- This part backs up the sprung upper contact of an outdoor fuse cutout. It takes the contact spring's thrust and stops the contact's travel both ways.
- Datum: the M10 bolt's axis on the steel arm's top face. A 1.5 mm copper leaf lies between arm and part. The arm ends 19.5 mm in front of the bolt.
- Two 4 mm pegs, 3.5 mm high, key it: one 12 mm behind the bolt, one 14 mm in front and 7.5 mm to the left, seen from behind.
- Spring: 101 mm in front, 30 mm outside, 25 mm inside, its top 1.5 mm above the datum. It pushes with 88 N, and 107 N as the contact opens.
- A 6 mm pin with an 11 mm head runs through the spring. The head's underside is 4.5 mm above the datum and must land after 5 mm of drop. A 12 mm sleeve on the pin, its top 8 mm below the datum, must land after 5 mm of rise. It lands when the blast of a blowing fuse, at up to 10 kA, thrusts the contact up.
- A bracket foot 36.2 mm wide, 11 to 16 mm below the datum, must be kept square.
- Rear limit: 21 mm behind the bolt.
- 100,000 a year, -40 to 55 °C.

The spring pushes up 101 mm in front of the bolt, which alone holds the part down, so bending decides the section. At 107 N that is 10.8 N·m. A flat strip 42 × 2.5 mm, less the 11 mm bolt hole, has 32 mm³ and would see 335 MPa, well past the 235 MPa yield of S235. Folded into a channel 25.5 mm deep it has about 760 mm³ at the hole and sees 14 MPa.

The blast's thrust comes through the sleeve at the same lever. The channel reaches yield at 179 N·m, or about 1.8 kN at the pin. The thrust at 10 kA is not known yet; it must be measured, and shown to stay below this, before the section is settled.

- **Process:** 100,000 a year pays for a progressive die. The sheet is 2.5 mm with bends of the same inside radius, galvanised for outdoor life.
- **Sides:** 37 mm apart inside, they hold the 36.2 mm foot square with 0.4 mm each side. They drop to 13.5 mm at the nose, where little bending is left.
- **Dimple:** 4.5 mm deep and 22 mm across its base, it centres the 25 mm spring bore. Its 13 mm flat takes the pin's head from above and the sleeve from below, each after 5 mm.
- **Holes:** 8 mm for the 6 mm pin, which tilts with the leaf; 4.5 mm for the pegs.

The part in build123d (millimetres):

```python
"""Hood. Origin on the bolt's axis in the arm's top face; up is -y, the front is -x."""

from build123d import *

SHED_R = 47.5
ARM_Y = 141
BOLT_X, BOLT_HOLE = -57.5, 11
PEGS = ((12, 0), (-14, 7.5))
PEG_HOLE = 4.5
MID = SHED_R
PIVOT, LEAN = (-120, 184.5), 2.5
TUBE_X = -51
CAP_Y = -282
HOLDER = Pos(*PIVOT, MID) * Rot(0, 0, LEAN)
UPPER = Pos(BOLT_X, -ARM_Y, MID)
DOME = (UPPER.inverse() * HOLDER * Pos(TUBE_X, CAP_Y)).position
STRIP_T = 1.5
HOOD_T, HOOD_W, HOOD_H, HOOD_REAR, HOOD_TAPER, HOOD_NOSE, HOOD_NOSE_H = 2.5, 42, 25.5, 17.5, -80, -129.5, 13.5
DIMPLE_D, DIMPLE_H = 13, 4.5
HOOD_TOP = -STRIP_T - HOOD_T
SEAT_X = DOME.X
GUIDE_HOLE = 8
MIN_Z = (Align.CENTER, Align.CENTER, Align.MIN)


def outline(corners):
    """A face from corners (x, y) or (x, y, radius)."""
    with BuildSketch() as sketch:
        Polygon(*[c[:2] for c in corners], align=None)
        for x, y, *radius in corners:
            if any(radius):
                fillet(sketch.vertices().sort_by_distance((x, y, 0))[0], radius[0])
    return sketch.sketch


def strip_section(path, t, r):
    """The edge of a strip of thickness t, bent along a path with inside radius r."""
    points = [Vector(p) for p in path]
    ways = [(b - a).normalized() for a, b in zip(points, points[1:])]
    sides = {1: [], -1: []}
    for p, a, b in zip(points, [ways[0], *ways], [*ways, ways[-1]]):
        mitre, turn = Vector(-a.Y - b.Y, a.X + b.X) / (1 + a.dot(b)), a.cross(b).Z
        for side, corners in sides.items():
            q = p + mitre * (side * t / 2)
            corners.append((q.X, q.Y, r if side * turn > 0 else r + t) if abs(turn) > 1e-6 else (q.X, q.Y))
    return outline(sides[1] + sides[-1][::-1])


def across(y):
    """The plane square to y, with local x along x and its normal toward +y."""
    return Plane((0, y, 0), x_dir=(1, 0, 0), z_dir=(0, 1, 0))


def bore(plane, d, length, at=(0, 0), mode=Mode.SUBTRACT):
    """A round hole, or with Mode.ADD a round boss, that runs from a plane along its normal."""
    with Locations(plane * Pos(*at)):
        Cylinder(d / 2, length, align=MIN_Z, mode=mode)


def emboss(plane, d, h, t):
    """A dimple with 45 degree walls, raised along the plane's normal from a sheet whose face is that plane."""
    with Locations(plane):
        Cone(d / 2 + h, d / 2, h, align=MIN_Z)
    with Locations(plane.offset(-t)):
        Cone(d / 2 + h, d / 2, h, align=MIN_Z, mode=Mode.SUBTRACT)


HOOD_SIDE = ((HOOD_REAR, 0), (HOOD_REAR, HOOD_H, 3), (HOOD_TAPER, HOOD_H, 60), (HOOD_NOSE, HOOD_NOSE_H, 5), (HOOD_NOSE, 0))

edge, top = (HOOD_W - HOOD_T) / 2, HOOD_TOP + HOOD_T / 2
with BuildPart() as hood:
    with BuildSketch(Plane.YZ.offset(HOOD_NOSE)):
        add(strip_section(((HOOD_TOP + HOOD_H, -edge), (top, -edge), (top, edge), (HOOD_TOP + HOOD_H, edge)), HOOD_T, HOOD_T))
    extrude(amount=HOOD_REAR - HOOD_NOSE)
    with BuildSketch(Pos(0, HOOD_TOP)):
        add(outline(HOOD_SIDE))
    extrude(amount=HOOD_W, both=True, mode=Mode.INTERSECT)
    emboss(across(-STRIP_T).shift_origin((SEAT_X, -STRIP_T, 0)), DIMPLE_D, DIMPLE_H, HOOD_T)
    bore(across(HOOD_TOP), GUIDE_HOLE, HOOD_T + DIMPLE_H, (SEAT_X, 0))
    bore(across(HOOD_TOP), BOLT_HOLE, HOOD_T)
    for at in PEGS:
        bore(across(HOOD_TOP), PEG_HOLE, HOOD_T, at)

result = hood.part
```
